Each arm of a toy quadcopter is a 4 mm square carbon tube with 0.5 mm walls, and drilling it would split it. This piece sits on the tube and gives the foam hull's mount a firm seat. From the tube's centre line: the mount's plate rests at +4 mm, and its two prongs, 4.6 mm wide along the arm and 0.95 mm thick with outer faces 10.2 mm apart, reach down and hook outward at −3.3 mm. From below comes a cap with its face at −6.6 mm, two pads that push up under the tube over a length of 3.8 mm, and two 1.4 mm screws, 4.25 mm either side of the middle, whose tips reach −2.8 mm. A bad landing presses about 10 N down through the mount. The sleeve goes on from the tube's end. Yearly number: 240,000.

Since the tube can't be drilled, it has to be squeezed. The sleeve is a 13 mm long ABS moulding with a bar, 4.5 mm long, across the top of the tube; the cap's pads press the tube up against it. The landing load also goes straight down through that bar.

On either side of the bar the channel is open above and has a floor below, so the mould needs no slide, yet the tube is still held from both sides. It is 4.12 mm wide and flares at its ends, to thread on easily.

Two 3.4 mm bosses take the screws. They stop 0.2 mm short of the cap, so tightening loads the tube and not the bosses, and the screws' tips stay 0.8 mm below the carbon.

Wings 1.1 mm thick spread to 18 mm. Each has a slot of 7 × 1.8 mm for a prong, which leaves it 1.2 mm each way along the arm.

The part in CadQuery (millimetres):

```python
"""Arm sleeve. Slid along the arm, which lies under its bar and over the floor at each end. The clamp's screws end in its bosses, 0.8 short of the arm. Heights are from the ground under the craft; the tube's centre line is at z = 66."""

import math
import cadquery as cq

ARM_Z = 66
DRAFT = 1
ARM = 4
ARM_PLAY = 0.12
ARM_TOP = ARM_Z + ARM / 2
SCREW_PILOT = 1.1
SCREW_BOSS = 3.4
CLAMP_PITCH = 8.5
CLAMP_SCREWS = (-CLAMP_PITCH / 2, CLAMP_PITCH / 2)
CLAMP_L = 13
CLAMP_Z = 59.4
CLAMP_GAP = 0.2
SLEEVE_W, SLEEVE_BAR, SLEEVE_TOP, WING_W, WING_Z, WING_T = 6.8, 4.5, 70, 18, 62.8, 1.1
PRONG_V = 5.1
PRONG_PLAY = 0.1
SLOT_L = 7


def tan(degrees):
    return math.tan(math.radians(degrees))


def both_sides(half):
    """A half outline on one side of the axis y = 0, and its mirror image."""
    return [*half, *((x, -y) for x, y in reversed(half))]


def pin(d, z0, z1, at, draft):
    """An upright pin, d across at z0, that narrows toward z1."""
    h = abs(z1 - z0)
    return cq.Solid.makeCone(
        d / 2, d / 2 - h * tan(draft), h, cq.Vector(*at, z0), cq.Vector(0, 0, math.copysign(1, z1 - z0))
    )


def sleeve_window():
    """The room under the sleeve's bar, through which the clamp reaches the arm."""
    h = ARM_TOP - WING_Z
    spread = 2 * h * tan(2 * DRAFT)
    return (
        cq.Workplane("XY", origin=(0, 0, WING_Z))
        .rect(SLEEVE_BAR + 0.04 + spread, ARM + ARM_PLAY + spread)
        .extrude(h, taper=2 * DRAFT)
    )


floor, slot_w = WING_Z + WING_T, PRONG_V + PRONG_PLAY - SLEEVE_W / 2
height = SLEEVE_TOP - floor

wings = (
    cq.Workplane("XY", origin=(0, 0, WING_Z))
    .rect(CLAMP_L, WING_W)
    .extrude(WING_T)
    .edges("|Z")
    .fillet(3)
    .faces(">Z")
    .workplane()
    .pushPoints([(0, -(SLEEVE_W + slot_w) / 2), (0, (SLEEVE_W + slot_w) / 2)])
    .rect(SLOT_L, slot_w)
    .cutThruAll()
)
body = cq.Workplane("XY", origin=(0, 0, floor)).rect(CLAMP_L, SLEEVE_W).extrude(height, taper=DRAFT)

# The channel is open above at both ends, where it flares for the arm
start, half = SLEEVE_BAR / 2 + (ARM_TOP - floor) * tan(2 * DRAFT), (ARM + ARM_PLAY) / 2
outline = cq.Wire.makePolygon(
    [
        cq.Vector(x, y, floor)
        for x, y in both_sides([(CLAMP_L / 2, half + 0.3), (CLAMP_L / 2 - 0.8, half), (start, half)])
    ],
    close=True,
)
rim = outline.offset2D(height * tan(2 * DRAFT), "intersection")[0].moved(cq.Location((0, 0, height)))
channel = cq.Workplane(obj=cq.Solid.makeLoft([outline, rim], True))

sleeve = (
    wings.union(body)
    .cut(channel)
    .cut(channel.rotate((0, 0, 0), (0, 0, 1), 180))
    .cut(sleeve_window())
)
for x in CLAMP_SCREWS:
    sleeve = sleeve.union(cq.Workplane(obj=pin(SCREW_BOSS, WING_Z, CLAMP_Z + CLAMP_GAP, (x, 0), DRAFT)))
for x in CLAMP_SCREWS:
    sleeve = sleeve.cut(cq.Workplane(obj=pin(SCREW_PILOT + 0.05, CLAMP_Z, floor, (x, 0), 0.55)))

result = sleeve
```
